The foot of a bench robot arm is hollow and open underneath, so that the supply cable can be threaded in. This part closes it. Heights count up from the bench face.

- The opening is 88 mm across. Round it lies a recess 101.4 mm across, whose floor is 4 mm above the bench.
- The recess floor has four M2.5 threads on a 94 mm circle, at 22.5°, 112.5°, 202.5° and 292.5°. The screws have button heads 4.7 mm across and 1.4 mm high.
- A foam ring lies between floor and cover, and should end up 0.7 mm thick.
- Nothing may touch the bench, or the foot will rock.
- It carries no load but the foam's push. It must keep out dust and splashes (IP54), and come off for service.
- 2,000 a year.

A flat disc does this, so it is cut by laser from 5052 aluminium sheet and needs no die or bending. Aluminium also stands splashes without a coating.

Height decides the thickness. Of the 4 mm recess, the foam takes 0.7 and the screw heads 1.4, which leaves 1.9 mm. Sheet of 1.5 mm leaves 0.4 mm between heads and bench.

The disc is 101 mm across, so it drops into the 101.4 mm recess with 0.2 mm all round. Four 2.9 mm holes on the 94 mm circle clear the M2.5 screws, and 2 mm of metal remains between each hole and the edge. The heads reach 49.35 mm from the centre, so they bear wholly on the disc. There is no countersink: 1.5 mm sheet would be thinned where it presses the foam.

The part in FreeCAD (millimetres):

```python
"""Foot cover. Z = 0 is its lower face, 1.8 mm above the bench."""

import math
import FreeCAD as App
import Part
from FreeCAD import Vector

CLEAR = {2: 2.4, 2.5: 2.9, 3: 3.4, 4: 4.5, 6: 6.6}


def polar(r, degrees, z=0):
    return Vector(r * math.cos(math.radians(degrees)), r * math.sin(math.radians(degrees)), z)


COVER_R = 50.5
COVER_T = 1.5
COVER_SCREW_R = 47


def spaced(count, offset=0.5):
    return [(k + offset) * 360 / count for k in range(count)]


def cover_screw_places(z):
    return [polar(COVER_SCREW_R, a, z) for a in spaced(4, 0.25)]


def make_foot_cover():
    cover = Part.makeCylinder(COVER_R, COVER_T)
    holes = [Part.makeCylinder(CLEAR[2.5] / 2, COVER_T, place) for place in cover_screw_places(0)]
    return cover.cut(holes)


result = make_foot_cover()
Part.show(result)
```
